1,200 a year: the hand lever of a toggle latch that holds a drone's folding arm level. Origin on its pin, x outward along the arm, z up, latch shut.

- A link 10 mm thick comes from the −x side to the pin.
- The pin is a 4 mm shoulder screw, 25 mm long in the shoulder, with a 7 x 3 mm head, 7 mm of M3 thread and a lock nut 5.5 mm across flats and 4 mm high. None of them may catch fingers.
- The lever presses on a 4 mm rubber cord at x −13.7, z 3.1, and should sink 0.85 mm into it. A lip with a 1 mm round edge lies above, at x −10.3, z 6.2. A ledge lies below, its top at z 1.0.
- The arm's round boss, radius 17.5, has its axis 21.7 below the pin, along x. The shut lever rests on it.

The seat is 36 mm wide. The press is 300 N, 430 N in a hard landing. Fingers should need under 50 N. Outdoors, in spray mist.

I shape this as a fork, so that the link passes through its middle and the press on the cord stays central. It is milled from 7075-T6, 32 mm wide, with a 10.4 mm slot. Two prongs of 10.8 mm carry the load.

The nose has a 1.5 mm radius and sits 11.7 mm from the pin, which gives the 0.85 mm of bite. A small chin under it rides on the ledge during closing and guides the nose up to the lip. The tail reaches 36.5 mm from the pin, three times the nose's distance, to keep the finger force down; that force still needs a test.

The belly is the stop. At the slot's edge, 5.2 mm from the middle, the boss is 16.7 mm high, so 5.0 mm is left below the pin. I give the belly that radius.

Pockets 3.5 mm deep sink the pin's head and hold the nut by its flats. The nut stands out by only half a millimetre. The pin's full thread does not meet the need: 7 mm long from the floor of a 3.5 mm pocket, it ends 3.5 mm outside the lever, where it can catch a finger. A deeper pocket doesn't help, as the thread starts where the 25 mm shoulder ends. So I ask the pin's designer to have the thread cut to 4.5 mm and its end rounded; it then still passes the nut by one turn, and stands 1 mm out with no edge. The pockets suit the cut pin. Until the thread is cut, the need is missed and the latch must not be built.

The part in OpenSCAD (millimetres):

```openscad
// Latch lever. Origin on its pin, as latched: the forked nose is in the arm's seat, the belly on its boss.

$fn = 96;
eps = 0.01;

LEAD_IN = 0.4;
PIN_D = 4;
PIN_PLAY = 0.05;
HOOK_SLOT = 10.4;
LEVER_W = 32;
LEVER_SLOT_END = 9;
LEVER_SLOT_R = 2.1;
LEVER_PIN_L = 25;
LEVER_SIDE = [[-11.1, 3.65, 1.5], [-10.3, 2.15, 1], [-8.2, -1.3, -2.6], [0, 0, 5], [35.5, 2.5, 1]];  // nose, chin, throat, belly, tail
LEVER_POCKETS = [[1, 7.6, 0], [-1, 5.7, -1.2]];  // side, width and centre of the round end: one sinks the pin's head, the other holds its nut by the flats, on a thread to be cut to 4.5

// Direction of the straight run from circle a to circle b.
function way(a, b) =
    atan2(b.y - a.y, b.x - a.x) - asin((b[2] - a[2]) / norm([b.x - a.x, b.y - a.y]));

// Points round circle c, from the run that arrives to the run that leaves.
function bend(c, arrive, leave) =
    let (
        left = ((leave - arrive) % 360 + 360) % 360,
        turn = c[2] < 0 ? left - 360 : left,
        steps = max(1, ceil(abs(turn) * $fn / 360))
    )
    [for (i = [0 : steps])
        let (a = arrive + turn * i / steps)
        [c.x + c[2] * sin(a), c.y - c[2] * cos(a)]];

// The outline round circles [x, y, r], anticlockwise: a negative radius is a hollow, 0 a sharp corner.
module belt(circles) {
    n = len(circles);
    polygon([
        for (i = [0 : n - 1])
            let (before = circles[(i + n - 1) % n], c = circles[i], after = circles[(i + 1) % n])
            each bend(c, way(before, c), way(c, after))
    ]);
}

module drilled(d, depth) {
    translate([0, 0, -eps])
        cylinder(d = d, h = depth + 2 * eps);
}

// The 45 degree lead-in of holes.
module sunk(d, size) {
    translate([0, 0, -eps])
        cylinder(r1 = d / 2 + size + eps, r2 = d / 2, h = size + eps);
}

difference() {
    rotate([90, 0, 0])
        linear_extrude(LEVER_W, center = true)
            belt(LEVER_SIDE);

    linear_extrude(2 * LEVER_W, center = true)
        offset(r = LEVER_SLOT_R) offset(delta = -LEVER_SLOT_R)
            translate([-2 * LEVER_SLOT_END, -HOOK_SLOT / 2])
                square([3 * LEVER_SLOT_END, HOOK_SLOT]);

    for (pocket = LEVER_POCKETS) {
        side = pocket[0];
        wide = pocket[1];
        z = pocket[2];
        translate([0, side * LEVER_W / 2, 0])
            rotate([90, 0, 0])
                linear_extrude(LEVER_W - LEVER_PIN_L, center = true)
                    hull()
                        for (y = [z, z + 2 * wide])
                            translate([0, y])
                                circle(d = wide);
    }

    translate([0, LEVER_PIN_L / 2, 0])
        rotate([90, 0, 0]) {
            drilled(PIN_D + PIN_PLAY, LEVER_PIN_L);
            sunk(PIN_D + PIN_PLAY, LEAD_IN);
        }
}
```
